- This part carries the bowl of a rotary parts feeder: a 3 mm deck, a plastic rim on it, and 70 N of parts.
- Datum: the disc's vertical axis; angles run anticlockwise.
- Below: four 20 mm square columns with M6 threads in their tops, at radius 261.8 and -63.5°, 26.5°, 116.5° and 206.5°.
- Above: the deck lies flat on it, out to radius 271.5.
- The rim is screwed down from below through this part and the deck: M5 at radius 262, at -52, -30, -8, 40, 100, 128, 148, 215, 262 and 288°.
- Three cover posts are held the same way by M6 at radius 262, at 134, 164 and 194°.
- Room: sheet metal begins at radius 272. A window frame under the deck reaches out to radius 241.
- 300 a year, indoors.

Everything that this part joins lies near radius 262, so it is a plain flat ring. Its outside, radius 271.5, matches the deck and stays 0.5 inside the sheet metal. Its inside, radius 245, passes the window frame by 4.

The ring is routed from 6061 plate, drilled in a jig and anodised. One piece gives the deck a single flat seat, which four segments would have to be shimmed to reach.

The load is small; the screws ask for the thickness. The deck must lie flat over the column screws, so their heads sink into counterbores 11 wide and 7 deep. In 20 mm plate that leaves 13 under each head; 10 mm plate would leave 3.

The ten M5 and three M6 holes are plain clearance holes, because those screws come from below and find their threads in the rim and the posts.

The part in CadQuery (millimetres):

```python
"""Support ring."""

import math
import cadquery as cq

CLEAR = {2: 2.4, 2.5: 2.9, 3: 3.4, 4: 4.5, 5: 5.5, 6: 6.6, 8: 9, 10: 11}  # ISO 273 medium

DRUM_R = 275
SKIN_T = 1.5
SKIN_R = DRUM_R - SKIN_T
RING_T = 20
RING_IN = 245
RING_OUT = 271.5
SEAM = -66.5
COLUMN_AT = [SEAM + 3 + 90 * k for k in range(4)]
STRIP_R = SKIN_R - SKIN_T
STRIP_PLAY = 0.2
COLUMN_W = 20
COLUMN_R = STRIP_R - STRIP_PLAY - COLUMN_W / 2
RIM_SCREWS_R, RIM_SCREWS_AT = 262, (-52, -30, -8, 40, 100, 128, 148, 215, 262, 288)
COVER_AT = 164
POST_R = 262
POST_STEP = 30


def radial(angle, r):
    return r * math.cos(math.radians(angle)), r * math.sin(math.radians(angle))


COLUMNS = [radial(a, COLUMN_R) for a in COLUMN_AT]
SINK_6 = (11, 7)
POSTS_AT = [COVER_AT + k * POST_STEP for k in (-1, 0, 1)]
RIM_SCREWS = [radial(a, RIM_SCREWS_R) for a in RIM_SCREWS_AT]
POSTS = [radial(a, POST_R) for a in POSTS_AT]

ring = (
    cq.Workplane("XY")
    .circle(RING_OUT)
    .circle(RING_IN)
    .extrude(RING_T)
    .faces(">Z")
    .workplane(origin=(0, 0, RING_T))
    .pushPoints(COLUMNS)
    .cboreHole(CLEAR[6], *SINK_6)
    .faces(">Z")
    .workplane(origin=(0, 0, RING_T))
    .pushPoints(RIM_SCREWS)
    .hole(CLEAR[5])
    .faces(">Z")
    .workplane(origin=(0, 0, RING_T))
    .pushPoints(POSTS)
    .hole(CLEAR[6])
)

result = ring
```
